Design the platform that a lift screw raises and that carries a robot's pedestal, about 15 kg in all. From the pedestal's axis, the upright guide saddle, 12 mm thick and 120 wide, lies under x -36, with M5 threads at y ±15 and ±45 and 4 mm dowels at y ±30. The ball nut, 24 mm across, sits at x 46 with four M4 screws on a 16 mm radius, 30° off the x axis, and pushes with up to 600 N. Four M6 posts stand at x ±79, y ±111. A screw cover takes M4 at x 46, y ±20, and four clamps under the platform take M4 at x ±75.5, y ±60. Cables pass a 36 mm hole at y -85. A sheet shell, inside 177 mm across its flats and 150.5 in radius at its round ends, must slide down past it. Twenty a year.

The shell fixes the outline: a disc of 149.5 mm radius with flats 175 mm apart, which leaves 1 mm all round for the shell to slide past.

The nut pushes 82 mm away from the saddle, so 600 N make 49 N m. If only the 120 mm over the saddle carry it, less about 30 mm of holes, a 12 mm plate sees 49,200 / (90 × 12² / 6) = 23 MPa. That is low for 6061, and 12 mm also gives the M4 threads ample depth.

I have it laser-cut from tooling plate, because posts and saddle need flat faces and this plate comes flat. Holes are then drilled, reamed and tapped. The dowel holes have 0.05 mm of play, so that the table drops onto its pins. The nut's bore is 24.5 mm: the nut centres itself on the screw before it is tightened, and the guides are not forced.

The part in CadQuery (millimetres):

```python
"""Lift table."""

from math import cos, radians, sin
import cadquery as cq


def grid(a, b, centre=(0, 0)):
    return [(centre[0] + i * a, centre[1] + k * b) for i, k in ((-1, -1), (1, -1), (1, 1), (-1, 1))]


def polar(r, angle, centre=(0, 0)):
    return centre[0] + r * cos(radians(angle)), centre[1] + r * sin(radians(angle))


def ring(r, count, start=0, centre=(0, 0)):
    return [polar(r, start + 360 * k / count, centre) for k in range(count)]


SIDES = (-1, 1)
CLEARANCE = {2: 2.4, 2.5: 2.9, 3: 3.4, 4: 4.5, 5: 5.5, 6: 6.6, 8: 9}  # ISO 273 medium
LEAD_IN = 0.5
NUT_FLOAT = 0.5  # a ball nut's play in its bore: it centres itself on the screw, close to a bearing, before its screws are tightened
BLOCK_H = {9: 10, 15: 28}
PIN_D = 4
PIN_SLIP = 0.05  # a dowel's play in the piece that is set down on it
SHEET = 1.5
PEDESTAL_R = 152
PEDESTAL_FLATS = 180
PEDESTAL_CORNER = 4
SHELL_PLAY = 1
TABLE_T = 12
PEDESTAL_POSTS = grid(79, 111)
CLEAT_IN = 13
CLEAT_Y = 60
CLEAT_SCREWS = grid(PEDESTAL_FLATS / 2 - SHEET - CLEAT_IN, CLEAT_Y)
COLUMN_X = -2
SADDLE_X = COLUMN_X - BLOCK_H[15]
SADDLE_T = 12
TABLE_SCREWS = [(SADDLE_X - SADDLE_T / 2, y) for y in (-45, -15, 15, 45)]
TABLE_PINS = [(SADDLE_X - SADDLE_T / 2, s * 30) for s in SIDES]
LIFT_AXIS = (46, 0)
LIFT_NUT_D = 24
LIFT_NUT_SCREWS = [polar(16, a, LIFT_AXIS) for a in (-30, 30, 150, 210)]
SHROUD_SCREWS = ring(20, 2, 90, LIFT_AXIS)
TABLE_WAY = (0, -85)
TABLE_WAY_D = 36


def pedestal_plan(grow):
    """The pedestal's outline, a circle with two flats, grown or shrunk."""
    return (
        cq.Sketch()
        .circle(PEDESTAL_R + grow)
        .rect(PEDESTAL_FLATS + 2 * grow, 3 * PEDESTAL_R, mode="i")
        .vertices()
        .fillet(PEDESTAL_CORNER + max(grow, 0))
    )


result = (
    cq.Workplane("XY")
    .placeSketch(pedestal_plan(-SHEET - SHELL_PLAY))  # off its clamps, the shell slides down past it and bares the drive inside the pedestal that turns the robot
    .extrude(TABLE_T)
    .faces(">Z")
    .workplane(origin=(0, 0, 0))
    .pushPoints(PEDESTAL_POSTS)
    .hole(CLEARANCE[6])
    .pushPoints(TABLE_SCREWS)
    .hole(CLEARANCE[5])
    .pushPoints(TABLE_PINS)
    .hole(PIN_D + PIN_SLIP)
    .pushPoints([LIFT_AXIS])
    .hole(LIFT_NUT_D + NUT_FLOAT)
    .pushPoints(LIFT_NUT_SCREWS + SHROUD_SCREWS + CLEAT_SCREWS)
    .hole(4)
    .pushPoints([TABLE_WAY])
    .hole(TABLE_WAY_D)
)

# the nut bore's lead-in, on the underside
result = result.edges(cq.selectors.NearestToPointSelector((*LIFT_AXIS, 0))).chamfer(LEAD_IN)
```
